- Flexible air duct between a floating brush head and the fixed wall of a dust-bin bay.
- Datum: centre of the air passage on the wall's bin-side face; z runs toward the head.
- Air passage: 54 × 14 mm, corner radius 3; suction up to 7,000 Pa.
- Wall: about 2.6 thick, with an opening 64.4 × 24.4.
- Head's spout: outside 57.8 × 17.8, its end at z 20.2. On top it has a barb 30 wide and 1 high, 0.6 to 2.8 behind that end.
- Motion of the spout's end: 9.3 up, 3.4 down, 3.6 away from the wall, 1 toward it. The duct must neither hold the head up nor pull off.
- On the bin side, a flat face at z -3.9 must carry a foam seal 67 × 27.
- Dust, hair, damp. 300,000 a year.

The spout moves 9.3 mm sideways to the duct over a free length of about 16, so only a thin folded wall will do. It is moulded in EPDM on a core and stripped off. The folded part has two outward folds, 4 mm higher than the valleys. Its walls are 1.3 mm measured across the duct, which is 0.78 to 0.86 square to their faces.

The head's full lift sets the depth of the folds. Pulled flat, the wall between the two thick ends is about 24 long, and with the head fully up it must span about 22, so the folds open and the wall need not stretch lengthwise. With folds only 2 mm deep it would be about 19 long. That is a stretch of 15%: in some 130 mm² of rubber (155 round, 0.85 thick) at 2.5 N/mm² it takes about 50 N, more than the whole robot weighs, so the duct would hold the head down and drag at the barb. Inside, the valleys stay 0.1 outside the 54 × 14 passage, so they can't go deeper.

Both ends are 2 thick, because they have to grip. At the wall, the body is 0.3 larger than the opening on each side and seals by squeeze. A flange 70 × 30 stands on the bin side. When the head lifts and pulls, the flange bears on the wall and cannot follow through a 64.4 × 24.4 hole. It also gives the foam seal its flat face.

The cuff is 6.5 long and about 0.5 tighter than the spout on each side. A slot in its top, 30.4 wide, drops over the barb. Fatigue in the folds, and their shape under suction, remain to be tested.

CAD program (build123d, mm):

```python
"""Bellows."""

from build123d import *

DRAFT = 0.6
BAY_Y = -44.4
DUCT = (54, 14)
SPOUT_Y = -24
CUFF_L, SPOUT_BARB, SPOUT_BARB_Y = 6.5, (30, 1), (0.6, 2.8)  # the barb stands in a slot of the bellows' cuff; from the spout's end
BELLOWS_Y = BAY_Y + 0.2
BELLOWS_FLANGE = 3.9
CUT = Mode.SUBTRACT


def rect(x0, x1, y0, y1, r=0):
    with BuildSketch() as s:
        with Locations(((x0 + x1) / 2, (y0 + y1) / 2)):
            RectangleRounded(abs(x1 - x0), abs(y1 - y0), r) if r else Rectangle(abs(x1 - x0), abs(y1 - y0))
    return s.sketch


def panes(size, *places, r=0, grow=0):
    w, h = size[0] + 2 * grow, size[1] + 2 * grow
    with BuildSketch() as s:
        with Locations(*places or [(0, 0)]):
            RectangleRounded(w, h, r + grow) if r else Rectangle(w, h)
    return s.sketch


def prism(sketch, start, end, draft=DRAFT, on=Plane.XY):
    """The sketch, drawn at depth start and extruded to end; it narrows by the draft on the way, and widens if that is negative."""
    solids = []
    for face in sketch.faces():
        solid = Solid.extrude(face.moved(Pos(0, 0, start)), (0, 0, end - start))
        if draft:
            walls = [f for f in solid.faces() if abs(f.normal_at().Z) < 0.5]
            solid = solid.draft(walls, Plane((0, 0, start), z_dir=(0, 0, end - start)), draft)
        solids.append(solid.moved(on.location))
    return Part(solids)


def pad(sketch, start, end, draft=DRAFT, on=Plane.XY):
    add(prism(sketch, start, end, draft, on))


def pocket(sketch, start, end, draft=DRAFT, on=Plane.XY):
    add(prism(sketch, start, end, draft, on), mode=CUT)


def bellows_body(hollow=False):
    """z = 0 is the face of the bay's wall; the spout enters from +z."""
    spout = SPOUT_Y - BELLOWS_Y
    rows = [(0, 5.5, 2), (4, 5.5, 2), (7.5, 1.4, 1.3), (11, 5.4, 1.3), (14.5, 1.4, 1.3), (17.5, 5.4, 1.3), (spout, 3.4, 2), (spout + CUFF_L, 3.4, 2)]  # place, margin round the duct, wall; the folds' depth lets the head rise fully
    return Solid.make_loft([panes(DUCT, r=3, grow=grow - hollow * wall).wire().moved(Pos(0, 0, z)) for z, grow, wall in rows], ruled=True)


with BuildPart() as bellows:
    add(bellows_body())
    pad(panes(DUCT, r=3, grow=8), 0, -BELLOWS_FLANGE, 0)
    add(bellows_body(hollow=True), mode=CUT)
    pocket(panes(DUCT, r=3), 0, -BELLOWS_FLANGE, 0)
    pocket(rect(-SPOUT_BARB[0] / 2 - 0.2, SPOUT_BARB[0] / 2 + 0.2, 0, DUCT[1]), *[SPOUT_Y - BELLOWS_Y + y for y in SPOUT_BARB_Y], 0)

result = bellows.part
```
